Under each rear motor of a spraying drone hangs a lance with a valve and a disc motor. This is one half of its casing; the other half meets it on the plane y = 0.

Depths are from the rubber neck's shoulder, x outward from the lance's axis:
- Neck: a 24.6 mm spigot, 18 mm long, with grooves 1.8 mm wide and 21.6 mm across at 3 and 13.
- Valve: 28 mm across, at x = 7, from 40 to 80; grooves 26 mm across at 48 and 70.
- Disc motor: 34 mm across, from 143 to 188.5; grooves 32 mm across at 151 and 180.5. It turns the disc with 0.07 N·m, at peak 0.15 N·m, and the casing must take the reaction.
- The valve's outlet, 9.6 mm across, leaves on the outer side, sloping down 56°. A 14 mm hose, with a union nut 19 mm across, starts on it at depth 92, x = 34.
- A shroud, 41 mm across, closes the lower end at 188.5.

The casing gets brushed by crops and wetted with chemicals. It must open for a change of valve. We need 40,000 a year.

All three units inside have grooves, so the casing can hold them without screws of their own. Thin ribs across the shell, about 1.2 mm at the joint, drop into the 1.8 mm grooves and fix each unit along the lance. At the neck the ribs' bore is 21.0 mm, 0.6 mm less than the groove, so they squeeze the rubber.

A tongue on the upper motor rib keeps the disc motor from turning. The motor's grooves and the ribs' bore are both round and 32.0 mm across, so without the tongue nothing in the casing would take the 0.15 N·m. Only the soft hose would hold the motor, as its lower end sits on the shroud screwed to the motor, 27 mm off the axis, and it would be pushed sideways there with up to 5.6 N. The tongue is 4 mm wide and reaches 1.5 mm into a slot in the groove's floor, where it carries about 10 N. It points square at the joint, so it leaves the mould with the rib and enters the slot as this half is put on; the other half has none. The motor's maker is asked for the slot: in the floor of the upper groove, 4.2 mm wide, 1.8 mm deep and straight-sided across the whole groove, in line with one of the shroud's two screws, so that the hose still lies on the outer side.

PA6-GF30 stands knocks, and moulding suits a shell with so many ribs. The wall is 2 mm, thinning to 1.5 mm on the steepest slopes, and the mould opens square to the joint. The ribs have 0.6 mm root radii.

Outside, the shape follows its contents: it swells round the valve, steps in below it and widens again round the motor. The valve's outlet leaves through a 15 mm opening across the upper edge of the sloping step, so the hose needs no sharp bend.

Three 2.9 mm tapping screws close the casing. Their heads sit in wells in this half, and one screwdriver opens it for service.

The model, in FreeCAD:

```python
"""Lance shell A, z up. The neck's shoulder lies at z = -105, so a depth d is at z = -105 - d."""

import math
import FreeCAD as App
import Part
from FreeCAD import Vector


def tan(degrees):
    return math.tan(math.radians(degrees))


def polar(radius, degrees):
    return radius * math.cos(math.radians(degrees)), radius * math.sin(math.radians(degrees))


DRAFT = 1.5
FORE = Vector(0, 1, 0)
JOIN_SEAT = 4.5
LANCE_WALL, LANCE_TOP = 2, -105
LANCE_SPIGOT_END = -123
LANCE_GROOVE = 21.6
LANCE_GROOVES = (-108, -118)
LANCE_ROWS = [(LANCE_TOP, -15, 15, 15), (-140, -23, 25, 19), (-191, -27, 30, 20), (-209, -27, 15, 19), (-235, -23, 16, 18), (-243, -24, 23, 23), (-249, -24, 23, 23), (-253, -21.5, 21.5, 21.5),
              (-293, -20.5, 20.5, 20.5)]
CRADLE_ROOT_R = 0.6
LANCE_SCREWS = [(-13, -145), (-16, -193), (-13, -227)]
VALVE_X, VALVE_D, VALVE_TOP, VALVE_BOTTOM = 7, 28, -145, -185
SPINNER_D = 34
SPINNER_TONGUE = (4, 1.5)  # width, and reach into the slot in the motor's upper groove
SPINNER_TOP = -248
SPINNER_FACE = -293.5
FEED_HOSE_D = 14
FEED_ARC = (-28, -239)
FEED_ARC_R = 75
FEED_ARC_HALF = 34


def corners_of(points):
    """For each (x, y[, radius]): its place, the ways to its two neighbours, and its radius."""
    spots = [Vector(p[0], p[1], 0) for p in points]
    return [(c, (spots[k - 1] - c).normalize(), (spots[(k + 1) % len(spots)] - c).normalize(), p[2] if len(p) > 2 else 0)
            for k, (c, p) in enumerate(zip(spots, points))]


def sketch(points, z=0):
    """The outline of a polygon with rounded corners, at height z."""
    up = Vector(0, 0, z)
    rounds = []
    for c, back, on, radius in corners_of(points):
        half = math.acos(max(-1, back.dot(on))) / 2
        reach = radius / math.tan(half)
        middle = c + (back + on).normalize() * (radius / math.sin(half) - radius) + up if radius else None
        rounds.append((c + back * reach + up, middle, c + on * reach + up))
    edges = []
    for k, (start, middle, end) in enumerate(rounds):
        edges.append(Part.LineSegment(rounds[k - 1][2], start).toShape())
        if middle is not None:
            edges.append(Part.Arc(start, middle, end).toShape())
    return Part.Wire(edges)


def inset(points, amount):
    """The same polygon with every side moved inward."""
    turn = math.copysign(1, sum(a[0] * b[1] - a[1] * b[0] for a, b in zip(points, [*points[1:], points[0]])))
    moved = []
    for c, back, on, radius in corners_of(points):
        sine = on.cross(back).z * turn
        spot = c + (back + on) * (amount / sine)
        moved.append((spot.x, spot.y, radius and max(radius - math.copysign(1, sine) * amount, 0.3)))
    return moved


def drafted(x0, x1, z0, z1, y0, y1, draft=DRAFT):
    """Extrudes a rectangle from y0, narrowing toward y1."""
    sections = []
    for y, a in ((y0, 0), (y1, (y1 - y0) * tan(draft))):
        corners = [Vector(x0 + a, y, z0 + a), Vector(x1 - a, y, z0 + a), Vector(x1 - a, y, z1 - a), Vector(x0 + a, y, z1 - a)]
        sections.append(Part.makePolygon(corners + [corners[0]]))
    return Part.makeLoft(sections, True, True)


def rod(d, z0, z1, x=0):
    return Part.makeCylinder(d / 2, z1 - z0, Vector(x, 0, z0))


TAPPING_CLEAR = 3.3


def head_wells(d, seat, radius, draft, spots):
    """Wells that widen outward from a screw's seat, whose corner is as round as the head allows."""
    profile = [(0, seat), (d / 2, seat, radius), (d / 2 + (70 - seat) * tan(draft), 70), (0, 70)]
    one = Part.Face(sketch(profile)).revolve(Vector(0, 0, 0), FORE, 360)
    return [one.translated(Vector(x, 0, z)) for x, z in spots]


def join_holes(shell, spots):
    """For tapping screws that draw two half shells together."""
    shell = shell.cut(head_wells(6.4, JOIN_SEAT, 0.4, 0.7, spots))
    return shell.cut([Part.makeCylinder(TAPPING_CLEAR / 2, JOIN_SEAT, Vector(x, 0, z), FORE) for x, z in spots])


def lance_body(wall):
    """The +y half of the lance, and a little past its middle; with wall, the room inside."""
    sections = []
    for k, (z, inner, outer, half) in enumerate(LANCE_ROWS):
        radius = 0.95 * min(half, (outer - inner) / 2)
        plan = [(inner - 0.2, -6), (outer + 0.2, -6), (outer - 0.4, half, radius), (inner + 0.4, half, radius)]
        past = wall * ((k == 0) - (k == len(LANCE_ROWS) - 1))
        sections.append(sketch(inset(plan, wall), z + past))
    return Part.makeLoft(sections, True, True)


def lance_opening():
    """Room for the upper end of the 14 mm hose."""
    dx, dz = polar(FEED_ARC_R, FEED_ARC_HALF)
    way = Vector(dz, 0, -dx).normalize()
    end = Vector(FEED_ARC[0] + dx, 0, FEED_ARC[1] + dz)
    return Part.makeCylinder(FEED_HOSE_D / 2 + 0.5, 30, end - way * 22, way)


def lance_half():
    room = lance_body(LANCE_WALL)
    for z in (*LANCE_GROOVES, VALVE_TOP - 8, VALVE_BOTTOM + 10, SPINNER_TOP - 8, SPINNER_FACE + 8):  # cradles
        room = room.cut(drafted(-40, 40, z - 0.55, z + 0.55, -7, 30, -0.6))
        roots = [e for e in room.Edges if all(abs(v.Z - z) < 1 for v in e.Vertexes) and e.BoundBox.YMax > -2]
        room = room.makeFillet(CRADLE_ROOT_R, roots)
    room = room.cut([Part.makeCone(9.6 / 2, 9.6 / 2 + 30 * tan(0.7), 30, Vector(x, 0, z), FORE) for x, z in LANCE_SCREWS])
    room = room.fuse(rod(LANCE_GROOVE - 0.6, LANCE_SPIGOT_END, LANCE_TOP))
    room = room.fuse(rod(VALVE_D - 2, VALVE_BOTTOM + 5, VALVE_TOP - 4, VALVE_X))
    spinner = rod(SPINNER_D - 2, SPINNER_FACE + 4, SPINNER_TOP - 4)
    # leaves a tongue on the upper rib, which keeps the motor from turning
    (width, reach), z = SPINNER_TONGUE, SPINNER_TOP - 8
    spinner = spinner.cut(drafted(-width / 2, width / 2, z - 2, z + 2, SPINNER_D / 2 - 1 - reach, SPINNER_D / 2, -DRAFT))
    room = room.fuse(spinner)

    shell = lance_body(0).cut(room)
    shell = shell.common(Part.makeBox(100, 50, 250, Vector(-50, 0, -320)))
    shell = shell.cut(lance_opening())
    return join_holes(shell, LANCE_SCREWS).removeSplitter()


result = lance_half()
Part.show(result)
```
